Lower suspension arm for the left rear wheel of a 2.4 kg model truck. Origin: the middle of the inner hinge pin; x forward, y outward, z up.

- Inner pin: 3 mm, along x, held by mounts whose faces stand at x ±19.3.
- Outer hinge: a 3 mm bolt, parallel, at y 82.7. The hub between is 14 mm wide. The bolt is 31 mm under its head and takes a 4 mm locknut.
- Shock: its ball is 7 mm wide, centred at (−13.5, 62, 3.5), and held by a 2.9 x 16 tapping screw from behind.

The arm swings from 9° below to 24° above standing height. Landing puts 120 N upward on the outer hinge. A kerb puts 120 N rearward at the wheel, 31 mm beyond it. Stones and mud must not lodge and lock it. We make 10,000 a year.

The kerb load matters most in plan, so the arm is widest at its root, 38 mm between the mounts, and narrows to a 26 mm fork. That width leaves 1 mm of bolt beyond the locknut.

It is moulded in PA6-GF30 as a 7 mm slab parted through both pins. Windows cut it into a truss, which saves weight, lets mud fall through and keeps sections thin enough to cool evenly. Round bosses of 7.6 mm surround the pins.

The shock sits far out, only 20.7 mm from the outer hinge. A landing's bending peaks there, at 120 N × 20.7 mm = 2.5 N m. Two ears hold its ball. The screw passes freely through the rear one and cuts about 6 mm of thread in the other, so the ball is held on both sides.

Inner holes are 3.2 mm, to swing freely with some grit about. Outer holes are 3.05 mm, to keep play out of the wheel.

CAD program (CadQuery, mm):

```python
"""Rear left wishbone."""

from math import dist
import cadquery as cq

DRAFT = 1
PILOT = 2.3
CLEAR = 3.2
INNER_PIN = (22, 58)
OUTER_PIN = (104, 47)
ARM_L = dist(INNER_PIN, OUTER_PIN)
ARM_HALF = 19
ARM_T = 7
FORK_HALF = 13
HUB_HALF = 7
SHOCK_U = 13.5
SHOCK_RISE = 3.5
SHOCK_AT = 62
BALL_L = 7
HINGE_HOLE = 3.05
SIDES = (1, -1)


def outline(points, r=0):
    """A flat sketch through points; a third number is that corner's radius, else r."""
    sketch = cq.Sketch().polygon([p[:2] for p in [*points, points[0]]])
    for x, y, *own in points:
        radius = own[0] if own else r
        if radius:
            corner = cq.selectors.NearestToPointSelector((x, y, 0))
            sketch = sketch.vertices(corner).fillet(radius).reset()
    return sketch


def rod(x0, x1, y, z, d):
    """A cylinder along x from x0 to x1."""
    return cq.Workplane("YZ", origin=(x0, y, z)).circle(d / 2).extrude(x1 - x0)


s, root, fork, slot = SHOCK_AT, ARM_HALF - 0.2, FORK_HALF - 0.2, (SHOCK_U - BALL_L / 2, SHOCK_U + BALL_L / 2)
slot_from = s - 6.5
rim = [(-root, 0), (-root, 9, 3), (-fork, 70, 3), (-fork, ARM_L), (-7.5, ARM_L), (-7.5, ARM_L - 8, 1), (7.5, ARM_L - 8, 1), (7.5, ARM_L), (fork, ARM_L), (fork, ARM_L - 4.5, 2),
       (20, s + 8, 3), (20, 12, 3), (root, 7, 3), (root, 0), (10.3, 0), (10.3, 6, 1), (-10.3, 6, 1), (-10.3, 0)]
windows = [[(-13, 9.5), (14, 9.5), (0.5, 21)], [(-15.4, 12), (-2.2, 23.4), (-13.4, 34)], [(16.8, 11.5), (16.8, 36), (3, 23.4)], [(0.4, 26), (15.5, 39.5), (-12.8, 39.5)],
           [(-12.4, 42.5), (2, 42.5), (2, ARM_L - 11), (-9.6, ARM_L - 11)], [(slot[0], slot_from), (slot[1], slot_from), (slot[1], s + 5.8), (slot[0], s + 5.8)],
           [(5, 42.5), (slot[1], 42.5), (slot[1], s - 9.5), (5, s - 9.5)]]

# the arm, with draft to both sides of the parting; the windows widen outwards
part = cq.Workplane("XY")
for z in SIDES:
    half = cq.Workplane("XY").placeSketch(outline(rim)).extrude(z * ARM_T / 2, taper=DRAFT)
    for w in windows:
        half = half.cut(cq.Workplane("XY").placeSketch(outline(w, 0.8)).extrude(z * ARM_T / 2, taper=-DRAFT))
    part = half if z > 0 else part.union(half)

for x in SIDES:
    part = part.union(rod(x * 10, x * ARM_HALF, 0, 0, 7.6))
    part = part.union(rod(x * (HUB_HALF + 0.2), x * FORK_HALF, ARM_L, 0, 7.6))

ear = outline([(s - 4.6, 1), (s + 4.6, 1), (s + 3, 7, 2.8), (s - 3, 7, 2.8)])
for x0, x1 in ((3, slot[0] - 0.02), (slot[1] + 0.02, 19.9)):  # ears for the shock's ball
    part = part.union(cq.Workplane("YZ", origin=(x0, 0, 0)).placeSketch(ear).extrude(x1 - x0))

# pockets
part = part.cut(
    cq.Workplane("XY", origin=(0, 0, -ARM_T / 2))
    .placeSketch(outline([(4, s - 6.5), (8, s - 6.5), (8, s + 6), (4, s + 6)], 0.8))
    .extrude(ARM_T / 2, taper=DRAFT)
)
recess = outline([(4, ARM_L - 13), (14.5, ARM_L - 13), (12.6, ARM_L - 10), (4, ARM_L - 10)], 0.8)
for z in SIDES:
    face = cq.Workplane("XY", origin=(0, 0, z * ARM_T / 2))
    depth = z * (0.8 - ARM_T / 2)
    part = part.cut(face.placeSketch(recess).extrude(depth, taper=DRAFT))
    for x in SIDES:
        part = part.cut(face.center(x * 14.8, 6.4).circle(2.8 / 2).extrude(depth, taper=DRAFT))

# holes
for x in SIDES:
    part = part.cut(rod(x * 20, x * 9, 0, 0, CLEAR))
    part = part.cut(rod(x * 14, x * 6, ARM_L, 0, HINGE_HOLE))
part = part.cut(rod(21, SHOCK_U, s, SHOCK_RISE, 3))
part = part.cut(rod(SHOCK_U, 3.6, s, SHOCK_RISE, PILOT))

result = part.mirror("YZ")
```
